Servo motor shaft, 6,000 a year. All z from the mounting face, positive to the rear, in mm.

- Output end: 35 (+0.01/0) from −79 to −3, keyway 10 × 5 × 65 from the tip, thread M12 × 25.
- Oil seal for a 45 shaft, −2 to 6.
- Bearing 6209 (bore 45), 10 to 29, which locates the shaft both ways.
- Rotor core, bore 50.05, 45 to 120, on a 14 × 9 × 70 key. A 3 mm balance ring, bore 49.92, is pressed on at each end.
- Brake hub, bore 38, 129 to 148, on a 10 × 8 × 16 key.
- Bearing 6006 (bore 30), 186 to 199.
- Encoder hub with a 1:10 taper, diameter 10 at 204 and 9.1 at 213, drawn on by an M4 screw.

Loads: 1,470 N radial at the tip, 490 N axial either way, 44 N m peak, 48 N m from the brake. Speed is up to 2,000 rpm.

Everything has to slide on from one end or the other, so the diameters fall both ways from a 54 mm collar at z 29 to 42. Its front face stops the 6209 and its rear face stops the first balance ring. A circlip groove of 42.5 mm ahead of the bearing takes axial push.

C45 is strong enough. At the front shoulder the tip load gives 1,470 N × 76 mm = 112 N m, which is 27 MPa on 35 mm. It also hardens, which the seal's track needs.

The shaft is turned, its three keyways are milled, the seal's track is induction hardened to 55 HRC from z −1 to 7, and the seats are ground. Bearing seats are 45.01 and 30.01 mm, a light press. The brake hub's seat is 38.04 mm for a shrink fit. The encoder's taper is ground in the same holding as the bearing seats, so that the disc runs true to them. Grooves 2 mm wide let the wheel run out at both bearing shoulders, the hub's seat and the taper.

The part in FreeCAD (millimetres):

```python
"""Shaft. Its keyways face +x."""

import math
import FreeCAD as App
import Part
from FreeCAD import Vector

STACK_Z = 45
SHEET_T = 0.5
SHEETS = 150
STACK_L = SHEETS * SHEET_T
STACK_END = STACK_Z + STACK_L
RING_T = 3.04
CORE_KEY = (14, 9, 70)  # DIN 6885
CORE_KEY_SUNK = 5.5
SHAFT_TIP = -79
SHAFT_D = 35
SHAFT_SHOULDER = -3
KEYWAY = (10, 5, 65)  # width, depth, length
END_THREAD = 25
COLLAR_D = 54
CORE_SEAT_D = 50
TAPER = ((5, 204), (4.55, 213))  # 1 in 10, for the encoder; ground in one holding with the bearing seats
FRONT_BEARING = (45, 85, 19)  # 6209
FRONT_BEARING_Z = 10
FRONT_BEARING_END = FRONT_BEARING_Z + FRONT_BEARING[2]
REAR_BEARING = (30, 55, 13)  # 6006: it passes through the brake, so that bracket and brake go on and come off as one
REAR_BEARING_Z = 186
REAR_BEARING_END = REAR_BEARING_Z + REAR_BEARING[2]
BEARING_GRIP = 0.01  # of the inner rings on the shaft
CIRCLIP = (42.5, 1.85, 1.75)  # DIN 471 45: groove, its width, ring
BRAKE_Z = 157
BRAKE_GAP = 0.3
ARMATURE_T = 7.7
ARMATURE_Z = BRAKE_Z - BRAKE_GAP - ARMATURE_T
HUB_L = 19
HUB_Z = ARMATURE_Z - 1 - HUB_L
HUB_BORE = 38
HUB_KEY = (10, 8, 16)  # DIN 6885
HUB_KEY_SUNK = 5


def slope(length, degrees):
    return length * math.tan(math.radians(degrees))


def turned(points):
    """A solid of revolution about z, from the (radius, z) corners of its section."""
    corners = [Vector(r, 0, z) for r, z in points]
    face = Part.Face(Part.makePolygon(corners + corners[:1]))
    return face.revolve(Vector(0, 0, 0), Vector(0, 0, 1), 360)


def slot(floor, z, wide, long):
    """A round-ended keyway along z, open towards +x."""
    r = wide / 2
    low, high = z - long / 2, z + long / 2
    a, b = Vector(floor, -r, low + r), Vector(floor, -r, high - r)
    c, d = Vector(floor, r, high - r), Vector(floor, r, low + r)
    curves = [Part.LineSegment(a, b), Part.Arc(b, Vector(floor, 0, high), c),
              Part.LineSegment(c, d), Part.Arc(d, Vector(floor, 0, low), a)]
    return Part.Face(Part.Wire([curve.toShape() for curve in curves])).extrude(Vector(7, 0, 0))


def blind_hole(d, depth, pitch):
    """A drilled hole, with its point, down from z = 0. It is tapped to that depth and drilled 3 pitches deeper."""
    core, floor = (d - pitch) / 2, depth + 3 * pitch
    return turned([(0, 0), (d / 2, 0), (d / 2, -depth), (core, -depth), (core, -floor), (0, -floor - slope(core, 31))])


COLLAR_END = STACK_Z - RING_T
RELIEF = (2, 0.4)  # grooves in which the grinding wheel runs out: width, depth
SHAFT_STEPS = [(SHAFT_D, SHAFT_SHOULDER), (FRONT_BEARING[0] + BEARING_GRIP, FRONT_BEARING_END), (COLLAR_D, COLLAR_END), (CORE_SEAT_D, STACK_END + 5),
               (46, HUB_Z), (HUB_BORE + 0.04, HUB_Z + HUB_L), (36, REAR_BEARING_Z),
               (REAR_BEARING[0] + BEARING_GRIP, REAR_BEARING_END + 1), (14, TAPER[0][1] - RELIEF[0])]
RELIEFS = [(FRONT_BEARING[0], FRONT_BEARING_END - RELIEF[0]), (HUB_BORE, HUB_Z), (REAR_BEARING[0], REAR_BEARING_Z),
           (2 * TAPER[0][0], SHAFT_STEPS[-1][1])]
CORE_KEY_Z = STACK_Z + STACK_L / 2
HUB_KEY_Z = HUB_Z + HUB_L / 2 + 0.5
ENCODER_THREAD = 10


def shaft_contour():
    """From the tip to the encoder's end."""
    (a, za), (b, zb), (c, zc), (d, zd), (e, ze), (f, zf), (g, zg), (h, zh), (i, zi) = [(dia / 2, z) for dia, z in SHAFT_STEPS]

    def lead_in(r, z, drop, run):
        """The chamfer of a ground face that ends at z."""
        return [(r - drop, z), (r, z + run)][:: 1 if run > 0 else -1]

    return [*lead_in(a, SHAFT_TIP, 1, 1), (a, za), *lead_in(b, za, 0.9, 2), (b, zb), (c - 0.5, zb), (c, zb + 0.5), (c, zc - 0.5), (c - 0.5, zc), (d, zc),
            *lead_in(d, zd, 0.5, -1.5), (e, zd), (e, ze - 0.5), (e - 0.5, ze),
            (f, ze), *lead_in(f, zf + 1, f - g, -1.8), (g, zg - 0.3), (g - 0.3, zg), (h, zg), *lead_in(h, zh, 1, -1), (i, zh), (i, zi - 0.5),
            (i - 0.5, zi), (TAPER[0][0], zi), *TAPER]


shaft = turned([(0, SHAFT_TIP), *shaft_contour(), (0, TAPER[1][1])])

for floor, z, wide in [(CIRCLIP[0] / 2, FRONT_BEARING_Z - CIRCLIP[1], CIRCLIP[1]), *[(d / 2 - RELIEF[1], z, RELIEF[0]) for d, z in RELIEFS]]:
    shaft = shaft.cut(turned([(floor, z), (floor + 2, z), (floor + 2, z + wide), (floor, z + wide)]))

for floor, z, wide, long in ((SHAFT_D / 2 - KEYWAY[1], SHAFT_TIP, KEYWAY[0], 2 * KEYWAY[2]),
                             (CORE_SEAT_D / 2 - CORE_KEY_SUNK, CORE_KEY_Z, CORE_KEY[0], CORE_KEY[2]),
                             (HUB_BORE / 2 - HUB_KEY_SUNK, HUB_KEY_Z, HUB_KEY[0], HUB_KEY[2])):
    shaft = shaft.cut(slot(floor, z, wide, long))

end_hole = blind_hole(12, END_THREAD, 1.75)
end_hole.Placement = App.Placement(Vector(0, 0, SHAFT_TIP), App.Rotation(Vector(1, 0, 0), 180))
shaft = shaft.cut(end_hole)
shaft = shaft.cut(Part.makeCone(6.3, 6, 0.3, Vector(0, 0, SHAFT_TIP)))

shaft = shaft.cut(blind_hole(4, ENCODER_THREAD, 0.7).translated(Vector(0, 0, TAPER[1][1])))
shaft = shaft.cut(Part.makeCone(2, 2.5, 0.5, Vector(0, 0, TAPER[1][1] - 0.5)))

result = shaft.removeSplitter()
Part.show(result)
```
